This block holds the lower ends of the two steering pivots on a small flapping-wing robot. Take the point midway between the pivots, on the block's top face, as datum.

- Pivot pins: steel, 2 mm diameter, standing upright at x = ±6. The gearboxes turn on them just above the top face.
- Spine: a 3 mm square carbon tube, upright, centred 8 mm behind the pivots.
- Below: the servo bracket's top face lies at z = −7. Two pegs, 2.4 mm in diameter and 2.5 mm high, rise from it at x = ±5 in line with the spine. Their distance scatters by a few tenths.

The servo's 0.2 N·m stall torque about the vertical comes in through the pegs. Each pivot pin pushes sideways with up to 50 N. Indoor use. We need 200 a year, and grams matter.

The block ties two pins, two pegs and the spine together at low mass, and 200 a year doesn't pay for a mould. I sinter it in PA12 and ream only the pin seats.

The pins press into 1.97 mm seats, 1.8 mm deep, whose floors set their height. Between the lead-in and the pin's own chamfer 1.4 mm bears, so at 50 N the pressure is 50 / (2 x 1.4) = 18 MPa. A 1 mm vent runs on through each floor. The yoke round the pins is 2.8 mm thick, with two arms back to a 5.4 mm square sleeve, 7 mm high, on the spine.

Over 10 mm, the servo's torque puts 20 N on each peg. The right hole is round, 2.6 mm. The left is a slot, 3.0 x 2.6 mm, long along the line of the pegs: it takes up their scatter but still holds across that line, where the torque acts. A 1.2 mm port behind the sleeve lets glue in once the block is in place.

The model, in CadQuery:

```python
"""Head block. Carries both dihedral pins from below, and stands on the pitch servo's bracket; origin between the pins on its top face."""

import math
import cadquery as cq

PIVOT_X = 6  # dihedral pivots
SPINE = 3
SPINE_Y = 8
SLEEVE, SLEEVE_BORE = 5.4, 3.2  # every mount has this square sleeve, and stands on the mount below it
GLUE_PORT, GLUE_GAP = 1.2, 0.1
PEG_X = 5
PEG_D = 2.4
PEG_BOSS_D = 4.6
PEG_SLOT = 0.4  # the left peg's hole is a slot, this much longer than wide, for the scatter of the pegs' distance
LEAD_IN = 0.3
SMALL_LEAD = 0.2
PRESS_D = 1.97
PIVOT_SEAT = 1.8
VENT_D = 1
EYE_D = 4.4
HEAD_T = 2.8
HEAD_SLEEVE = 7


def heading(a, b):
    return math.degrees(math.atan2(b[1] - a[1], b[0] - a[0]))


MOUNT_FACE = SPINE_Y - SLEEVE / 2


def sleeve(z0, z1, y=0):
    return (
        cq.Workplane("XY", origin=(0, y, z0))
        .rect(SLEEVE, SLEEVE)
        .extrude(z1 - z0)
        .edges("|Z")
        .fillet(1)
    )


def spine_hole(z0, z1, y=0):
    """The square bore that clocks a mount on the spine, with a lead-in at both mouths."""
    mouth = SLEEVE_BORE + 2 * LEAD_IN
    return (
        cq.Workplane("XY", origin=(0, y, z0))
        .rect(mouth, mouth)
        .workplane(offset=LEAD_IN)
        .rect(SLEEVE_BORE, SLEEVE_BORE)
        .workplane(offset=z1 - z0 - 2 * LEAD_IN)
        .rect(SLEEVE_BORE, SLEEVE_BORE)
        .workplane(offset=LEAD_IN)
        .rect(mouth, mouth)
        .loft(ruled=True)
    )


def glue_port(z, y=0):
    """Lets the glue into a sleeve from behind, once all mounts stand dry on the spine."""
    return cq.Workplane("XZ", origin=(0, y, z)).circle(GLUE_PORT / 2).extrude(-SLEEVE)


def bar(a, b, width, z0, z1):
    """An upright rib with round ends from a to b."""
    return (
        cq.Workplane("XY", origin=((a[0] + b[0]) / 2, (a[1] + b[1]) / 2, z0))
        .slot2D(math.dist(a, b) + width, width, heading(a, b))
        .extrude(z1 - z0)
    )


def pivot_yoke(z0, z1):
    yoke = bar((-PIVOT_X, 0), (PIVOT_X, 0), EYE_D, z0, z1)
    for hand in (-1, 1):
        yoke = yoke.union(bar((hand * PIVOT_X, 0), (hand, MOUNT_FACE + 1), SPINE, z0, z1))
    vents = (
        cq.Workplane("XY", origin=(0, 0, z0))
        .pushPoints([(-PIVOT_X, 0), (PIVOT_X, 0)])
        .circle(VENT_D / 2)
        .extrude(z1 - z0)
    )
    return yoke.cut(vents)


peg_hole_d = PEG_D + 2 * GLUE_GAP

head = (
    sleeve(-HEAD_SLEEVE, 0, SPINE_Y)
    .union(bar((-PEG_X, SPINE_Y), (PEG_X, SPINE_Y), PEG_BOSS_D, -HEAD_SLEEVE, -HEAD_T))
    .union(pivot_yoke(-HEAD_T, 0))
)

# blind seats with a lead-in, whose floor is the stop for the pins
head = (
    head.copyWorkplane(cq.Workplane("XY"))
    .pushPoints([(-PIVOT_X, 0), (PIVOT_X, 0)])
    .cskHole(PRESS_D, PRESS_D + 2 * SMALL_LEAD, 90, depth=PIVOT_SEAT)
)

# right peg: a round hole with a lead-in at both mouths
head = (
    head.copyWorkplane(cq.Workplane("XY", origin=(0, 0, -HEAD_T)))
    .pushPoints([(PEG_X, SPINE_Y)])
    .hole(peg_hole_d, HEAD_SLEEVE - HEAD_T)
    .edges("%CIRCLE")
    .filter(lambda e: abs(e.radius() - peg_hole_d / 2) < 1e-4)
    .chamfer(SMALL_LEAD)
)

# left peg: a slot with a lead-in from below
head = (
    head.cut(
        cq.Workplane("XY", origin=(-PEG_X, SPINE_Y, -HEAD_SLEEVE))
        .slot2D(PEG_SLOT + peg_hole_d, peg_hole_d)
        .extrude(HEAD_SLEEVE - HEAD_T)
    )
    .edges(
        cq.selectors.BoxSelector(
            (-PEG_X - 1.6, SPINE_Y - 1.4, -HEAD_SLEEVE - 0.1),
            (-PEG_X + 1.6, SPINE_Y + 1.4, -HEAD_SLEEVE + 0.1),
            boundingbox=True,
        )
    )
    .chamfer(SMALL_LEAD)
)

head = head.cut(spine_hole(-HEAD_SLEEVE, 0, SPINE_Y)).cut(glue_port(-HEAD_SLEEVE / 2, SPINE_Y))

result = head
```
